- Front panel of a small cargo case, 310 mm long outside, that hangs under a drone.
- Datum: the case's underside and its two outer end faces.
- Metal profiles 1.5 mm thick frame the panel from outside: a rail along the bottom, a post at each end, and a rim whose ledge covers 2 mm of depth and has its underside at 198.5 mm. The inner corners of rail and posts are rounded up to 6 mm from the outer faces.
- Rivets close on the inside of these profiles, and their tails swell to 4.6 mm. From each end they sit at 13 mm (heights 19 and 181), 33 mm (height 9.5) and 26 mm (height 193).
- Load: the case holds 60 N of goods; half of it may lean on this panel, or hang from it by the bottom rail.
- Dry outdoor use; 300 a year.

The panel closes the case, stiffens it against racking and passes the goods' weight up from the rail, which is a light load. Plywood of 2 mm is light, bonds well to the profiles and just fills the rim's ledge.

It measures 297 x 192 mm. The lower edge and both ends stay 6.5 mm from the case's outer faces, clear of the rounded inner corners; the upper edge meets the rim at 198.5 mm. The profiles cover all four edges.

Blind rivets would crush thin plywood, so none closes on it. Each tail has a 7 mm opening and lies on the metal. Near the posts these are round holes. Along the bottom and the top, where the rivets lie close to the edge, they are notches open to it, which leaves no weak strips.

One laser cut makes the outline and all openings; the panel is then painted.

CAD program (CadQuery, mm):

```python
"""Front wall. It lies flat: x counts from the middle of the case's length, y up from the case's underside, and z = 0 is the inner face."""

import cadquery as cq

CASE_W = 310
CASE_H = 220
LID_H = 20
SEAM = CASE_H - LID_H
PROFILE_T = 1.5
WALL_T = 2
PANEL_INSET = 6.5
POST_RIVET = (13, 19)
RAIL_RIVET = (33, 9.5)
RIM_RIVET = (26, 7)
TAIL_ROOM = 7


def ends_of(span, from_corner):
    return [side * (span / 2 - from_corner) for side in (-1, 1)]


POST_HOLES = (POST_RIVET[1], SEAM - POST_RIVET[1])
span = CASE_W

top = SEAM - PROFILE_T
panel = (
    cq.Workplane("XY")
    .moveTo(0, PANEL_INSET)
    .rect(span - 2 * PANEL_INSET, top - PANEL_INSET, centered=(True, False))
    .extrude(WALL_T)
    .pushPoints([(x, PANEL_INSET) for x in ends_of(span, RAIL_RIVET[0])])
    .slot2D(2 * (RAIL_RIVET[1] - PANEL_INSET) + TAIL_ROOM, TAIL_ROOM, 90)
    .cutBlind(WALL_T)
    .pushPoints([(x, top) for x in ends_of(span, RIM_RIVET[0])])
    .slot2D(2 * (RIM_RIVET[1] - PROFILE_T) + TAIL_ROOM, TAIL_ROOM, 90)
    .cutBlind(WALL_T)
    .pushPoints([(x, z) for x in ends_of(span, POST_RIVET[0]) for z in POST_HOLES])
    .circle(TAIL_ROOM / 2)
    .cutBlind(WALL_T)
)

result = panel
```
